A swinging fuse holder hangs in this part, outdoors. Measure from the swing axis: "up" along the insulator, "in" toward it.

- **Seat:** a steel face 46 mm up, M8 bolt 51 mm in. Two ribs on it, 6 wide, 18 long and 2.5 high, lie 10.7 mm either side of the bolt.
- **Holder:** 11 mm stubs reaching 34 mm each side; cams 54.4 mm across. It lifts out by stick, first up, then outward. Its 16 mm wide flipper passes the seat's outer edge.
- **Drop:** at 160° it must stop. Lobes of 20 mm radius then present a radial face 10° outward from straight down. Allow 10 kN in all, about 15 mm from the axis.
- **Fault:** gas kicks the closed holder up with an assumed 4.8 kN. Its cams are then 24.4 mm rounds centred 4.5 mm up.
- **Contact:** a strip lies on the face away from the seat, with 3 mm rivets 32 mm in, 22 either side. At the M8 bolt, the strip and the terminal clamped over it are 40 mm wide.

20,000 a year.

Pockets, stops and guides all have to sit true to one axis, so they are cast as one piece. Investment casting forms them finished, and only the bolt and rivet holes are drilled. Aluminium bronze stands the weather without a coating that the stubs would wear off.

A 12 mm web bolts to the seat, with grooves over the two ribs so it cannot turn. Two 6 mm cheeks stand 55 mm apart, 0.3 mm clear of each cam. Their upper ends flare 2.5 mm to lead the cams in. The 11.6 mm pockets open upward, so the holder's weight keeps it in and a stick can lift it out. A notch in the web lets the flipper by.

Inside each cheek is a stop for the lobes. The drop presses on the pair's faces at 10,000/(2 × 9 × 5.2) = 107 MPa, which the bronze stands; a drop test must confirm the 10 kN. A keeper above each cam holds against the fault. The cams meet the keepers at about 45°, so the pair carries about 7,000 N, or 7,000/(2 × 67) = 52 MPa in shear.

Bending is worse, so stops and keepers are only 5.5 mm long, and these loads act 2.9 mm off the cheeks. At their roots the stops see about 5,000 × 2.9/135 = 107 MPa and the keepers 3,500 × 2.9/75 = 135 MPa, while cast aluminium bronze may yield at 180 MPa. At 9.5 mm long, for a wider hold on the cams, they would see about 180 and 230 MPa.

The fault also sets the web's thickness. The kick acts 41 mm outside the edge of the seat's flat, so each cheek twists the web with 2,400 × 41 = 98,000 N·mm, or 98,000/(0.27 × 36 × 12²) = 70 MPa in shear. A 6 mm web would see 250 MPa, about twice what the bronze stands. The cheeks' feet reach 7 mm below the web, to lead the twist into it.

The bolt sees at least 4,800 × 41/10 = 20 kN, and M8 in class 8.8 stands only 21 kN. Its designer is asked for class 10.9, which stands 30 kN, 40 mm long to suit the web and with a class 10 nut. The strip's designer is asked to bend it, and the springs that back its leaves, for a face 34 mm up, with leaves 6 mm shorter and set for the same pressure; bent for a 6 mm web, it would lie about 1.6 mm short of the cams it must press on. Its rivets must be 6 mm longer than for such a web.

The part in FreeCAD (millimetres):

```python
"""Hinge.

The origin is the middle of the swing axis; x points down, y outward and z along the axis.
INSERT_X, BOLT_Y, INSERT_TOP and HINGE are measured from the insulator's middle."""

from math import cos, radians, sin, tan
import FreeCAD as App
import Part
from FreeCAD import Vector

INSERT_X = 163
INSERT_T = 8
BOLT_Y = 65
BOLT_HOLE = 9
INSERT_TOP = 77
BEVEL = 30
KEY_RIB_Z, KEY_RIB_W, KEY_RIB_L, KEY_RIB_H = 10.7, 6, 18, 2.5  # the seat's two ribs, which key the hinge by its grooves
SMALL_RIVET_HOLE = 3.2
HINGE = (213, 116)
WEB_X, WEB_T, WEB_TOP, WEB_END = INSERT_X + INSERT_T / 2 - HINGE[0], 12, -26, -62  # thick, for the kick of a fault twists the web
NOTCH_Y, NOTCH_HALF = INSERT_TOP - HINGE[1], 10  # lets the flipper by as the holder is lifted out
CHEEK_IN, CHEEK_OUT, CHEEK_FOOT, GUSSET_IN = 27.5, 33.5, -45, 20.5  # from the middle along z, but CHEEK_FOOT along y
HORN_FLARE = [(-17, CHEEK_IN), (-27, CHEEK_IN + 2.5), (-50, CHEEK_IN + 2.5), (-50, CHEEK_IN)]  # the horns funnel the cams in
POCKET_D = 11.6
CHEEK = [(WEB_X, CHEEK_FOOT), (-42, -8, 2), (-9, -9, 6), (-3, -POCKET_D / 2), (0, -POCKET_D / 2), (0, POCKET_D / 2), (-9.5, POCKET_D / 2, 2),
         (-14, 10.5, 3), (-27, 11.5, 1), (-27, 14.5, 1), (-19, 15, 10), (19, 10.5, 6), (21, -2.5, 6), (-23, -40, 4), (-27, CHEEK_FOOT)]
CHEEK_RIB = [(-35, -39.5), (8, -4.5)]
STOP_WAY, OPEN_STOP = 10, [(9.5, 0), (9.5, -8.5), (11.5, -8.5), (19, -3)]
KEEPER, LUGS_IN = [(-24, -9), (-24, -16), (-11.5, -13), (-11, -11.5), (-13.7, -9)], 22  # holds the closed holder's cam against the recoil of a fault; stops and keepers are short, for they bend at their roots
LOBE_R = 20
LEAF_IN = 17
LEAF_OUT = 27
HINGE_RIVETS = [(-32, side * (LEAF_IN + LEAF_OUT) / 2) for side in (-1, 1)]

XY = App.Rotation()
XZ = App.Rotation(Vector(1, 0, 0), 90)  # normal -y
YZ = App.Rotation(Vector(1, 1, 1), 120)  # normal +x


def polar(r, angle):
    return r * cos(radians(angle)), r * sin(radians(angle))


def outline(corners, z=0):
    """A closed wire from its corners, (x, y) or (x, y, radius)."""
    points = [Vector(c[0], c[1], z) for c in corners]
    ends, arcs = [], []
    for i, p in enumerate(points):
        r = corners[i][2] if len(corners[i]) > 2 else 0
        if not r:
            ends.append((p, p))
            arcs.append(None)
            continue
        u = (points[i - 1] - p).normalize()
        v = (points[(i + 1) % len(points)] - p).normalize()
        half = u.getAngle(v) / 2
        start, end = p + u * (r / tan(half)), p + v * (r / tan(half))
        middle = p + (u + v).normalize() * (r / sin(half) - r)
        ends.append((start, end))
        arcs.append(Part.Arc(start, middle, end).toShape())
    edges = []
    for i, arc in enumerate(arcs):
        if arc:
            edges.append(arc)
        edges.append(Part.LineSegment(ends[i][1], ends[(i + 1) % len(ends)][0]).toShape())
    return Part.Wire(edges)


def slot(start, end, r, z):
    """A closed wire at r around a straight line."""
    a, b = Vector(start[0], start[1], z), Vector(end[0], end[1], z)
    along = (b - a).normalize() * r
    across = Vector(-along.y, along.x, 0)
    return Part.Wire([
        Part.LineSegment(a - across, b - across).toShape(),
        Part.Arc(b - across, b + along, b + across).toShape(),
        Part.LineSegment(b + across, a + across).toShape(),
        Part.Arc(a + across, a - along, a - across).toShape(),
    ])


def prism(corners, start, end, plane=XY):
    solid = Part.Face(outline(corners, start)).extrude(Vector(0, 0, end - start))
    solid.Placement = App.Placement(Vector(0, 0, 0), plane)
    return solid


def pierce(shape, places, d):
    """Holes right through the piece along x, at (y, z)."""
    return shape.cut([Part.makeCylinder(d / 2, 200, Vector(-100, y, z), Vector(1, 0, 0)) for y, z in places])


def key_ribs(wider=0, longer=0):
    """The ribs on the seat, beside its bolt hole; made wider and longer, they cut the web's grooves."""
    height = KEY_RIB_H + 2 * wider
    ribs = []
    for middle in (-KEY_RIB_Z, KEY_RIB_Z):
        sections = []
        for z in (0, height):
            inset = z * tan(radians(BEVEL))
            l = (KEY_RIB_L + longer) / 2 - inset
            w = KEY_RIB_W / 2 + wider - inset
            r = 2.5 - inset
            sections.append(outline([(-l, middle - w, r), (l, middle - w, r), (l, middle + w, r), (-l, middle + w, r)], z))
        ribs.append(Part.makeLoft(sections, True, True))
    ribs = Part.makeCompound(ribs)
    ribs.Placement = App.Placement(Vector(0, 0, 0), YZ)
    return ribs


STOP_FACE = [polar(LOBE_R, STOP_WAY), polar(11, STOP_WAY)]


def horn_flare():
    return prism(HORN_FLARE, -20, 0, XZ)


machined = True

# cheek, with the round end of its pocket
pocket = Part.makeCylinder(POCKET_D / 2, CHEEK_OUT - CHEEK_IN, Vector(0, 0, CHEEK_IN), Vector(0, 0, 1), 180)
pocket.rotate(Vector(0, 0, 0), Vector(0, 0, 1), -90)
hinge = prism(CHEEK, CHEEK_IN, CHEEK_OUT).cut(pocket)
hinge = hinge.makeFillet(0.8, [e for e in hinge.Edges
                               if e.CenterOfMass.z > CHEEK_OUT - 0.01 and e.CenterOfMass.y > CHEEK_FOOT + 1])
rib = Part.makeLoft([slot(*CHEEK_RIB, 1.5, CHEEK_OUT),
                     slot(*CHEEK_RIB, 1.5 - 1.5 * tan(radians(20)), CHEEK_OUT + 1.5)], True, True)
hinge = hinge.fuse(rib).cut(horn_flare())

# lugs, gusset and web
for lug in (OPEN_STOP + STOP_FACE, KEEPER):
    hinge = hinge.fuse(prism(lug, LUGS_IN, CHEEK_IN))
hinge = hinge.fuse(prism([(WEB_X, WEB_END), (WEB_X + WEB_T, WEB_END), (-27, CHEEK_FOOT), (WEB_X, CHEEK_FOOT)], GUSSET_IN, CHEEK_OUT))
hinge = hinge.fuse(prism([(WEB_X, WEB_END), (WEB_X + WEB_T, WEB_END), (WEB_X + WEB_T, WEB_TOP), (WEB_X, WEB_TOP, 2)], 0, CHEEK_IN))
hinge = hinge.removeSplitter()
hinge = hinge.cut(prism([(CHEEK_FOOT, CHEEK_OUT), (WEB_END, CHEEK_OUT), (WEB_END, GUSSET_IN + 3)], WEB_X, 0, YZ))
hinge = hinge.cut(prism([(NOTCH_Y, 0), (NOTCH_Y, NOTCH_HALF, 2), (WEB_TOP, NOTCH_HALF + 4), (WEB_TOP, 0)], WEB_X, WEB_X + WEB_T, YZ))

hinge = hinge.fuse(hinge.mirror(Vector(0, 0, 0), Vector(0, 0, 1))).removeSplitter()
hinge = hinge.cut(key_ribs(wider=0.1, longer=1.5).translated(Vector(WEB_X, BOLT_Y - HINGE[1], 0)))
hinge = hinge.cut(key_ribs(wider=0.1).translated(Vector(WEB_X, WEB_END, 0)))
if machined:
    hinge = pierce(hinge, [(BOLT_Y - HINGE[1], 0)], BOLT_HOLE)
    hinge = pierce(hinge, HINGE_RIVETS, SMALL_RIVET_HOLE)

result = hinge.removeSplitter()
Part.show(result)
```
